In a ball slide, 4 mm steel balls run in two rows between a fixed and a moving member. We need the piece that spaces them and keeps them in when the slide is taken apart.

Take x from the fixed member's back, y from its nose, z from the centre line. The rows lie at x 6.85, z ±18.03. Between the two webs there is free space from x 1.2 to 3.0. The moving member travels 252 mm forward and this piece follows by half.

At full travel it must fit between a nose piece that ends at y 12 and a steel tongue at y 250. Another tongue, 12 mm wide on the centre line, travels in the space between the webs: its tip goes from y 265.5 to 13.5.

At full travel 117 N hangs 251 mm ahead of the nose: half of a basket's load of 220 N, and 7 N for half the basket's own weight and the parts that carry it. The slide is greased, in a damp kitchen. Quantity: 240,000 a year.

The overhung load presses on the ends of the rows, so that is where the balls go: seven at each end, at 7 mm pitch. A length of 234 mm fills the 238 mm available, with 2 mm spare at each end for swelling in damp. The groups' centres are then 185 mm apart, and the front one carries 117 × 474 / 185 = 300 N, or 43 N a ball on average.

The piece is moulded in PA6, which is springy enough for balls to snap in. Each pocket is 4.1 mm across and narrows to about 3.7 mm at its mouth, so the balls also carry the cage.

A 1 mm web joins the two 1.6 mm thick rails, with 0.4 mm free on each side between the members. It fills only the rear 88 mm. The front 146 mm is a fork, open 30 mm wide, so that the travelling tongue passes between the rails.

The model, in FreeCAD:

```python
"""Outer retainer. x and z are the brief's; y runs from the piece's own front end, which is 14 behind the nose at full travel."""

import FreeCAD as App
import Part
from FreeCAD import Vector

SLIDE_T = 12.7
SLIDE_H = 42.5
T = 1.2
RACE_R = 2.02
OUTER_ROW_X = 6.85
OUTER_ROW_Z = SLIDE_H / 2 - T - RACE_R
CAGE_L, CAGE_WEB_L, CAGE_WEB_T, CAGE_GAP = 234, 88, 1, 0.4
CAGE_T, CAGE_CHAMFER, CAGE_CROOK, CAGE_KNEE, CAGE_HEEL, CAGE_DRAFT = 1.6, 1.4, 1, 2.5, 3, 0.05
POCKET_D, POCKET_MOUTH = 4.1, 0.9
BALL_PITCH, BALLS_AN_END = 7, 7
POCKET_YS = [y for i in range(BALLS_AN_END) for y in ((i + 0.5) * BALL_PITCH, CAGE_L - (i + 0.5) * BALL_PITCH)]  # where the tipping load acts


def both_halves(half):
    """Corners of a section that is symmetric about z = 0, from those of its upper half."""
    return [(x, -z) for x, z in reversed(half)] + half


OUTER_ROW = (OUTER_ROW_X, OUTER_ROW_Z)


def cage_back(web_x, row):
    """Half the outline that faces the carrying member's web at web_x."""
    x, z = row
    return [(web_x + CAGE_GAP, z + CAGE_T / 2 - CAGE_CHAMFER), (x - CAGE_KNEE, z + CAGE_T / 2)]


web_x = T
row = OUTER_ROW
fork_y = 0

(x, z), front = row, web_x + CAGE_GAP + CAGE_WEB_T
outside = [*cage_back(web_x, row), (x + POCKET_MOUTH, z + CAGE_T / 2 - CAGE_DRAFT)]
inside = [(front, z - CAGE_T / 2 - CAGE_CROOK), (x - CAGE_KNEE, z - CAGE_T / 2), (x + POCKET_MOUTH, z - CAGE_T / 2 + CAGE_DRAFT)]

fork_h = 2 * (z - CAGE_HEEL)
fork = Part.makeBox(SLIDE_T, CAGE_L - CAGE_WEB_L, fork_h, Vector(web_x, fork_y, -fork_h / 2))
pockets = [Part.makeSphere(POCKET_D / 2, Vector(x, y, side * z)) for y in POCKET_YS for side in (-1, 1)]

corners = [Vector(px, 0, pz) for px, pz in both_halves(outside) + both_halves(inside)[::-1]]
section = Part.Face(Part.makePolygon(corners + corners[:1]))

result = section.extrude(Vector(0, CAGE_L, 0)).cut(fork).cut(Part.makeCompound(pockets))
Part.show(result)
```
